- Left side plate of a swinging arm that carries an umbilical's entry 800 mm from the pivot.
- Datum: the pivot, with a bush of 30 mm outside diameter. Distances run along the arm.
- Near the pivot, 19 mm is free between fixed parts.
- A cross tube, 80 × 40 mm, is welded on at 269 mm, its 80 mm side running from 20 mm in front of the line to 60 mm behind. Its end lies 28 mm further inboard than the plate's inner face at the pivot. It must be vented.
- A rest pin with a 16 mm spigot sits at 77 mm, 6 mm behind the line.
- Frame stops, seen at rest: a 16.5 mm pin 66 mm from the pivot, 90° to the rear, met after 30° of swing and taken out only to fold the arm for service; a 25 mm pin 57 mm away at 50°, met after 65°.
- Hoses are lashed near 120 mm, at the front edge.
- Load: 400 N m in the plane of swing, either way.
- Outdoors and in sewage; 12 a year.

Everything but the 28 mm offset lies in one plane, so this is a laser-cut 316 plate with two bends. At 15 mm thick it keeps 2 mm to the fixed parts on each side. The crank lies between 160 and 232 mm, clear of pivot and tube.

At the rest pin the plate is 56 mm wide, less a 16.3 mm hole. The full 400 N m there gives about 57 MPa. The pin's spigot passes through, so it can be welded on both faces.

A tail 80 mm long, with one flank on a line through the pivot, meets both stops squarely. The first stop takes 400 / 0.066 = 6 kN. On the 32 mm wide root, 28 mm away, that bends to about 65 MPa.

The end overlaps the tube by 4 to 6 mm for a fillet weld, and an 8 mm hole vents it. The edge slants past the tube's rear corner nearest the pivot: with the outline's corner at 253 mm it would leave only 1.6 mm there, too little for that weld, so the corner lies at 249 mm, which gives 3.9 mm. An ear with an 11 mm slot takes the lashing; two M6 threads sit beside it. The bush's seat is reamed after welding, in line with the opposite one.

The model, in CadQuery:

```python
"""Arm plate left."""

import math
import cadquery as cq

EDGE_BREAK = 0.3  # brushed or milled onto the cut edges of pieces that are too long for the tumbler
TUBE_D = 33.7
HOOP_R = 100
LEG_LEAN = 25
RISE = 4
FOOT_FRONT, HOOP_MIDDLE = (-130, 254), (340, 763)
ARM_PIVOT, ARM_LEAN, ARM_SWING = (8, 674), 42, 65
ARM_T = 15
ARM_CRANK = 28
ARM_CRANK_AT = (160, 232)
ARM_EDGES = (-40, -30, 26)
EAR_SCREWS, ARM_VENT = [(130, 12), (148, 12)], (264, -14)
ARM_BUSH = (30, ARM_T, 38)
STOP_D = 25
STOP_SPIGOT = 16
STOP_COVE = 2.5
TAIL_L = 80
CROSS_S = 269
CROSS_TUBE = (80, 40)
BEAM_TUBE = (50, 80)
BEAM_N = -35


def sin(angle):
    return math.sin(math.radians(angle))


def cos(angle):
    return math.cos(math.radians(angle))


def polar(r, angle, centre=(0, 0)):
    return (centre[0] + r * cos(angle), centre[1] + r * sin(angle))


def meet(a, angle_a, b, angle_b):
    """Where the line through a at angle_a crosses the line through b at angle_b."""
    return polar(((b[0] - a[0]) * sin(angle_b) - (b[1] - a[1]) * cos(angle_b)) / sin(angle_b - angle_a), angle_a, a)


LEG_ANGLE = 90 - LEG_LEAN
HOOP_CORNER = meet(FOOT_FRONT, LEG_ANGLE, HOOP_MIDDLE, RISE)
ARM_FLAT = cq.Location((*ARM_PIVOT, 0), (0, 0, 1), 90 - ARM_LEAN)
KNEE_CENTRE = polar(HOOP_R / cos((LEG_ANGLE - RISE) / 2), (LEG_ANGLE + RISE) / 2 - 90, HOOP_CORNER)
REST_ANGLE = LEG_ANGLE + 78  # where the rest pin lies on the bend of a frame tube
REST_PIN = polar(HOOP_R + (TUBE_D + STOP_D) / 2 - STOP_COVE, REST_ANGLE, KNEE_CENTRE)
REST_STOP = (ARM_FLAT.inverse * cq.Location((*REST_PIN, 0))).toTuple()[0][:2]
SWING_STOP = meet(FOOT_FRONT, LEG_ANGLE, (0, ARM_PIVOT[1] - 2), 0)
TAIL_ANGLE = math.degrees(math.atan2(SWING_STOP[1] - ARM_PIVOT[1], SWING_STOP[0] - ARM_PIVOT[0]) - math.asin(STOP_D / 2 / math.dist(SWING_STOP, ARM_PIVOT))) - ARM_SWING - 90 + ARM_LEAN
ARM_SECTION = [(-90, ARM_T / 2), (ARM_CRANK_AT[0], ARM_T / 2), (ARM_CRANK_AT[1], ARM_T / 2 - ARM_CRANK), (300, ARM_T / 2 - ARM_CRANK)]
BEND_R = {2: 2, 3: 4, 4: 5, 15: 20}  # inside radius by thickness


def outline(*corners):
    """A closed outline through corners (x, y), or (x, y, radius) where they are rounded."""
    points = [c[:2] for c in corners]
    sketch = cq.Sketch().polygon(points + points[:1])
    for c in corners:
        if len(c) > 2:
            sketch = sketch.reset().vertices(cq.selectors.NearestToPointSelector((c[0], c[1], 0))).fillet(c[2])
    return sketch.reset()


def folded(points, t):
    """The section of a sheet t thick that is bent at each inner point of its middle line."""
    angles = [math.degrees(math.atan2(b[1] - a[1], b[0] - a[0])) for a, b in zip(points, points[1:])]
    skins = []
    for way in (1, -1):
        skin = [polar(way * t / 2, angles[0] + 90, points[0])]
        for point, before, after in zip(points[1:], angles, angles[1:]):
            turn = (after - before + 180) % 360 - 180
            skin.append((*polar(way * t / 2 / cos(turn / 2), before + turn / 2 + 90, point), BEND_R[t] + t * (way * turn < 0)))
        skins.append(skin + [polar(way * t / 2, angles[-1] + 90, points[-1])])
    return outline(*skins[0], *skins[1][::-1])


BEAM_START = CROSS_S + CROSS_TUBE[1] / 2

crank, rear, front = ARM_EDGES
top = [(140, front, 6), (146, 74, 6), (112, 62, 10), (98, front, 10)]  # the left plate has a lashing ear
tip, back, end = polar(TAIL_L, TAIL_ANGLE), BEAM_N - BEAM_TUBE[0] / 2 - 4, CROSS_S + CROSS_TUBE[1] / 2 + 4

blank = (
    cq.Workplane(origin=(0, 0, -60))
    .placeSketch(outline(
        (*meet((0, rear), 0, (0, 0), TAIL_ANGLE), 8),
        (ARM_CRANK_AT[0] - 70, rear, 100),
        (ARM_CRANK_AT[0] - 20, crank, 80),
        (ARM_CRANK_AT[1] + 9, crank, 5),  # this radius stays clear of the bend
        (BEAM_START - CROSS_TUBE[1], back, 10),
        (end, back, 14),
        (end, front, 14),
        *top,
        (-30, front, 28),
        (*polar(24, TAIL_ANGLE - 90, tip), 12),
        (*tip, 6),
    ))
    .extrude(120)
)
lashing_slot = (
    cq.Workplane(origin=(0, 0, -60))
    .pushPoints([(122, 42)])
    .slot2D(math.dist((120, 37), (124, 47)) + 11, 11, math.degrees(math.atan2(10, 4)))
    .extrude(120)
)
plate = (
    cq.Workplane("XZ", origin=(0, 90, 0))
    .placeSketch(folded(ARM_SECTION, ARM_T))
    .extrude(180)
    .intersect(blank)
    .cut(lashing_slot)
)

# the chamfers run on around the tangent corners and bends; holes for screws, pins and bushes stay square
plate = plate.faces("|Z").edges("%LINE and (not |Y)").chamfer(EDGE_BREAK)

plate = (
    plate.copyWorkplane(cq.Workplane(origin=(0, 0, ARM_T)))
    .pushPoints([(0, 0)]).hole(ARM_BUSH[0])
    .pushPoints([REST_STOP]).hole(STOP_SPIGOT + 0.3)
    .pushPoints([ARM_VENT]).hole(8)  # vents the cross tube
    .pushPoints(EAR_SCREWS).hole(6)
)

result = plate
```
